- Left half of a belt grinder's hollow column, split on its middle plane.
- Datum: middle plane, back face, foot.
- Column: 140 mm wide, 790 high, 415 deep at the foot and 258 at the top, with a sloping front. Plates 12 mm thick and 132 wide close both ends.
- Load: a head of about 110 kg, shared by both halves.
- Side: an electrical cover, 32 to 226 mm ahead and 538 to 767 up. Its M5 screws sit at 52 and 211 ahead, 557 and 739 up. Switchgear behind it fills 38 to 214 ahead, 570 to 626 up, and 82 to 196 ahead, 547 to 736 up.
- Back: a 44 mm inlet body on the middle plane, 286 up, with M4 screws 26 aside and 26 above and below; an M12 cable gland 45 aside, 758 up.
- Front: a roller rack, 57 to 60 mm aside.
- Steel grit around it. 400 a year.

Splitting the column on its middle plane makes each half an open channel with two bends, and leaves the inside free for fitting the end plates. I laser-cut it from 4 mm S235, fold it and weld the seams.

Strength doesn't set the thickness. Beside the cover's opening about 900 mm² remains, and half the head's weight gives 540 / 900 = 0.6 MPa. But 4 mm gives the inlet's M4 screws 5.7 turns of thread directly in the wall.

The inner bend radius is 4 mm, so the front is flat from 62 mm off the middle plane inward, and the rack at 60 mm still stands on flat sheet.

The opening is a cross, 184 x 157 mm and 134 x 209 mm laid over each other. It passes the switchgear and leaves an ear in each corner, where the 6.4 mm holes for M5 clinch nuts sit 11 to 14 mm from the edge. The inlet's 46 mm hole is cut half in each side of the seam.

The model, in FreeCAD:

```python
"""Column left.

x = 0 is the middle plane and z = 0 the foot; the back face lies at y = 228, and ahead is -y.
The heights given for the cover's opening and screws, the gland and the inlet count from the floor, BASE_TOP below the foot.
"""

import math
import FreeCAD as App
import Part
from FreeCAD import Vector

RIGHT = Vector(1, 0, 0)
FORWARD = Vector(0, -1, 0)
CLINCH_HOLE = 6.4
BASE_TOP = 54
COLUMN_W = 140
COLUMN_H = 790
COLUMN_T = 4
COLUMN_BACK, COLUMN_TOE, COLUMN_BROW = 228, -187, -30  # y of the back, and of the front at foot and top
COLUMN_LEAN = math.atan2(COLUMN_BROW - COLUMN_TOE, COLUMN_H)
COVER_OPENING = [((8, 192), (622, 779)), ((30, 164), (600, 809))]  # a cross that leaves four ears for the screws
COVER_SCREWS = [(y, z) for y in (17, 176) for z in (611, 793)]
GLAND_PLAY = 0.5
REAR_GLAND_X, REAR_GLAND_Z = 45, 812  # on the column's back, to either side of its middle
INLET_Z, INLET_HOLES, INLET_BORE = 340, 52, 46


def flange(a, b, x, bend, t):
    """Folds a flange from the edge a to b of a wall that is drawn anticlockwise in (y, z)."""
    start = Vector(0, *a)
    along = Vector(0, *b) - start
    outward = along.cross(RIGHT).normalize()

    def at(u, v):
        return start + RIGHT * u + outward * v

    def arc(r):
        c = x + bend
        k = r * math.sqrt(0.5)
        return Part.Arc(at(c - r, 0), at(c - k, k), at(c, r)).toShape()

    inner = bend - t
    section = Part.Wire([
        arc(bend),
        Part.makeLine(at(x + bend, bend), at(0, bend)),
        Part.makeLine(at(0, bend), at(0, inner)),
        Part.makeLine(at(0, inner), at(x + bend, inner)),
        arc(inner),
        Part.makeLine(at(x + t, 0), at(x, 0)),
    ])
    return Part.Face(section).extrude(along)


def back_hole(d, x, z):
    return Part.makeCylinder(d / 2, COLUMN_T, Vector(x, COLUMN_BACK, z - BASE_TOP), FORWARD)


def column_half():
    bend, x = 2 * COLUMN_T, -COLUMN_W / 2
    inset = bend / math.cos(COLUMN_LEAN)
    dy, dz = bend * math.cos(COLUMN_LEAN), -bend * math.sin(COLUMN_LEAN)
    toe, heel, nape = (COLUMN_TOE + inset, 0), (COLUMN_BACK - bend, 0), (COLUMN_BACK - bend, COLUMN_H)
    corners = [toe, heel, nape, (COLUMN_BROW + inset, COLUMN_H), toe]
    plate = Part.Face(Part.makePolygon([Vector(x, y, z) for y, z in corners])).extrude(RIGHT * COLUMN_T)
    flanges = [flange(a, b, x, bend, COLUMN_T)
               for a, b in ((heel, nape), ((COLUMN_BROW + dy, COLUMN_H + dz), toe))]
    holes = [back_hole(INLET_BORE, 0, INLET_Z)]
    holes += [back_hole(4, -INLET_HOLES / 2, INLET_Z + v) for v in (-INLET_HOLES / 2, INLET_HOLES / 2)]
    holes.append(back_hole(12 + GLAND_PLAY, -REAR_GLAND_X, REAR_GLAND_Z))
    return plate.multiFuse(flanges).removeSplitter().cut(holes)


def cover_opening():
    openings = []
    for y, z in COVER_OPENING:
        box = Part.makeBox(COLUMN_T, y[1] - y[0], z[1] - z[0], Vector(-COLUMN_W / 2, y[0], z[0] - BASE_TOP))
        corners = [e for e in box.Edges if abs(e.Length - COLUMN_T) < 1e-6]
        openings.append(box.makeFillet(3, corners))
    return openings[0].fuse(openings[1])


half = column_half().cut(cover_opening())
half = half.cut([Part.makeCylinder(CLINCH_HOLE / 2, COLUMN_T, Vector(-COLUMN_W / 2, y, z - BASE_TOP), RIGHT)
                 for y, z in COVER_SCREWS])

result = half.removeSplitter()
Part.show(result)
```
